Under the drone's belly, each left leg is tied to the right leg opposite it, and the payload hangs from the same member. There are two such members per aircraft, so 600 a year.

Datum: middle of the member, x across the aircraft. Leg brackets, 11 mm thick and 18 mm wide, lie on top from x = ±44 outward. Two M4 bolts come down through each, at x = ±67.5 (y = -0.4) and ±82.5 (y = +0.4), and reach 7 mm below the bracket. The payload's M4 screws come from below at x = ±75, y = -0.6; two members together hold 12 kg.

In the worst landing each leg pushes up with 455 N, 228 mm outboard of its bolts. In a landing with drift it is 420 N, and 126 N outward on one side, at the ground 290 mm below the brackets. The hull's belly, bolted on top of the brackets, takes a share. The payload needs height, so stay within 15 mm below the brackets. Mud and rain.

The bending settles this one: 455 N x 0.228 m = 104 N m from each side, with little height to take it. A flat bar of 10 x 12 mm, standing on its narrow side, has a modulus of 10 x 12² / 6 = 240 mm³ and sees 430 MPa if it takes everything alone. That rules out 6061; 7075-T6 yields at 503. With drift, 96 + 36 = 132 N m would give 550 MPa on one side, so the belly must take at least 12 N m of it.

The bar is sawn 178 mm long, which leaves 6.5 mm beyond the outer bolts. All six threads go right through and are cut in one jig, so leg bolts enter from above and payload screws from below.

Across a thread the modulus drops to 144 mm³. The full moment would overload the bar there, but those sections lie under the clamped bracket, which shares the bending. A drop test, with drift, has to confirm both the bracket's share and the belly's. The payload's own weight adds little, as its threads sit between the leg bolts.

CAD program (CadQuery, mm):

```python
"""Cross beam. z = 0 on its underside; the brackets lie on top, at z = 12."""

import math
import cadquery as cq

TRACK = 606
LEG_Y = 82
LEG_SPLAY = 11
LEG_LEAN = 6
LEG_SHIN = 125
LEG_BEND = 52
LEG_BEND_R = 170
LEG_THIGH = 92
BRACKET_BOLTS = (-25, -40)
BEAM_L, BEAM_W, BEAM_T = 178, 10, 12  # ties a left leg to a right one and takes the payload
PAYLOAD_PITCH = (150, 100)  # four M4, beside the legs' bolts where the beams bend least


def polar(radius, angle):
    return cq.Vector(radius * math.cos(math.radians(angle)), 0, radius * math.sin(math.radians(angle)))


SHIN_ANGLE = 90 + LEG_SPLAY
THIGH_ANGLE = SHIN_ANGLE + LEG_BEND
knee = polar(LEG_SHIN, SHIN_ANGLE) - polar(LEG_BEND_R, SHIN_ANGLE - 90) + polar(LEG_BEND_R, THIGH_ANGLE - 90)
thigh = polar(1, THIGH_ANGLE)
hip = knee + thigh * LEG_THIGH

# the leg leans about x, so its height shifts it in y
lean = math.sin(math.radians(LEG_LEAN))
LEG_TOP = cq.Vector(TRACK / 2 + hip.x, LEG_Y - hip.z * lean)
BRACKET_DIR = cq.Vector(-thigh.x, thigh.z * lean).normalized()
LEG_BOLTS = [(LEG_TOP + BRACKET_DIR * x).toTuple()[:2] for x in BRACKET_BOLTS]
BEAM_Y = (LEG_BOLTS[0][1] + LEG_BOLTS[1][1]) / 2
BEAM_THREADS = [
    (side * x, y - BEAM_Y)
    for x, y in LEG_BOLTS + [(PAYLOAD_PITCH[0] / 2, PAYLOAD_PITCH[1] / 2)]
    for side in (1, -1)
]

beam = (
    cq.Workplane("XY")
    .box(BEAM_L, BEAM_W, BEAM_T, centered=(True, True, False))
    .cut(cq.Workplane("XY").pushPoints(BEAM_THREADS).circle(4 / 2).extrude(BEAM_T))
)

result = beam
```
